Under a transformer, a sheet-steel shelf carries a cooling fan. Where the shelf crosses one of the transformer's feet, something must stand astride the foot and hold the shelf up.

1. Heights are from the floor. The foot is a hollow section 100 mm wide, with its top at 72 mm.
2. Each side of the foot has an M16 thread at 48 mm, on one common axis.
3. The shelf's underside is at 114 mm. It is 3 mm mild steel and can be welded to.
4. The feet are weldments, and may sit up to 3 mm to either side of their place.
5. The load is 250 N down, with the fan's vibration.
6. The foot's base plate spreads out below, with its top at 8 mm.
7. Four per transformer, 1,200 a year, painted.

An upturned U does the whole job: its flat top is welded under the shelf, and its legs are bolted to the foot's sides. It is laser-cut from 6 mm S235 and bent twice, with an inside radius of 6 mm.

The legs stand 106 mm apart inside, which leaves 3 mm on each side of the foot. That covers the foot's error. An M16 washer is 3 mm thick, so one on each side fills the gaps when the foot is in its place. When the foot is off by 1 mm, the gaps are 2 and 4 mm, so thinner washers are needed too: 0.5, 1 and 2 mm thick, and 30 mm across like the M16 washer. Picked to suit each side, they fill the gaps to within 0.5 mm, and the bolts pull the legs inward by no more than that.

The strip is 40 mm wide. Beside each 17.5 mm hole 11 mm of steel remains, and the legs end at 28 mm, which leaves the same below it and keeps them 20 mm off the base plate. At 250 N the stress is negligible; the 6 mm is there for stiffness against the fan's vibration and for a sound joint under an M16 head.

The model, in OpenSCAD:

```openscad
// Shelf saddle.

$fn = 96;

WASHER_T = 3;  // M16
CLEAR = 17.5;  // clearance hole, M16
FOOT_W = 100;
SHELF_TOP = 117;
SHELF_T = 3;
SADDLE_W = 40;
SADDLE_T = 6;
SADDLE_0 = 28;
SADDLE_BOLT_Z = 48;
SADDLE_PLAY = WASHER_T;  // on each side of a foot; washers, picked to suit, fill it once the shelf is on
eps = 0.01;

half = FOOT_W / 2 + SADDLE_PLAY + SADDLE_T;


// A rectangle with its two top corners rounded.
module round_top(half, bottom, top, r) {
    hull() {
        for (side = [-1, 1])
            translate([side * (half - r), top - r])
                circle(r);
        translate([-half, bottom])
            square([2 * half, top - r - bottom]);
    }
}


// The section of an upturned U.
module arch(half, bottom, top, t) {
    difference() {
        round_top(half, bottom, top, 2 * t);
        round_top(half - t, bottom - eps, top - t, t);
    }
}


module shelf_saddle() {
    difference() {
        rotate([90, 0, 0])
            linear_extrude(SADDLE_W, center = true)
                arch(half, SADDLE_0, SHELF_TOP - SHELF_T, SADDLE_T);
        translate([0, 0, SADDLE_BOLT_Z])
            rotate([0, 90, 0])
                cylinder(d = CLEAR, h = 2 * (half + eps), center = true);
    }
}


shelf_saddle();
```
